Each sole of a walking robot is a 4 mm plate pocketed from above to a 0.8 mm floor, with a 4 mm rim and 2 mm ribs, and this lid must close it so that it resists twisting when the robot's 100 N stands on the outer edge, 65 mm from the ankle's axis. From the point under the ankle the sole reaches 45 mm inward, 65 mm outward and 90 mm fore and aft, with 3 mm corners, and M3 screws pass up through it into the foot at (±12, ±31.5) and (±12, ±79.5), four of these places being used on either foot. Two are needed a year, for dry indoor floors.

An open, ribbed plate is soft in twist; a closed box is not. The lid therefore has to carry shear, not weight. The edge load twists the sole with 100 x 0.065 = 6.5 N m. Round a box about 106 mm wide and 3.85 mm deep that is 6500 / (2 x 106 x 3.85) = 8 N/mm.

In 0.5 mm sheet this gives 16 MPa, so strength asks for no thicker metal. Under this load the box twists by about 0.75 degrees in each 100 mm of its length. A 1 mm lid would bring that down to about 0.45, but would double the lid's 26 g, and I kept the thin one. On the 4 mm rim the bond sees 2 MPa, which suits epoxy on bare metal.

I cut the lid by laser from 5052 sheet to the sole's own outline. It has all eight 3.4 mm screw holes, so one pattern serves the left and the right foot. The screws clamp it under the foot as well.

The model, in OpenSCAD:

```openscad
// Sole lid. Closes the sole: bonded with epoxy to the bare rim and ribs, and clamped under the foot blocks.

$fn = 96;
eps = 0.01;

WALL = 5;
CLEAR_3 = 3.4;
GAP = 4;  // between the ankle's front wall and the foot's front upright
WAVE_FLANGE = 7;
FOOT_BLOCK = [7, 12];
SOLE_SCREW = 12;
// as much toe as heel about the ankle
SOLE_W = 110;
SOLE_L = 180;
SOLE_INNER = 45;
SOLE_CORNER = 3;
SOLE_LID = 0.5;
BLOCK_FRONT = -26;
BLOCK_REAR = 68;
SPACER_T = 8;
YOKE_FRONT = BLOCK_FRONT - WALL - GAP;
YOKE_REAR = BLOCK_REAR + WAVE_FLANGE + SPACER_T;

module drill(d, points) {
    for (p = points)
        translate([p[0], p[1], -eps])
            cylinder(d = d, h = SOLE_LID + 2 * eps);
}

// A rounded rectangle between its edges.
module panel(x0, x1, y0, y1, radius = 1) {
    translate([x0 + radius, y0 + radius])
        offset(r = radius)
            square([x1 - x0 - 2 * radius, y1 - y0 - 2 * radius]);
}

FOOT_BLOCKS = [YOKE_FRONT + FOOT_BLOCK[0] / 2, YOKE_REAR - FOOT_BLOCK[0] / 2];
SOLE_SCREWS = [for (i = [1, -1], j = [1, -1], y = FOOT_BLOCKS) [i * SOLE_SCREW, j * y]];  // for either foot

module sole_outline() {
    panel(-SOLE_INNER, SOLE_W - SOLE_INNER, -SOLE_L / 2, SOLE_L / 2, SOLE_CORNER);
}

difference() {
    linear_extrude(SOLE_LID) sole_outline();
    drill(CLEAR_3, SOLE_SCREWS);
}
```
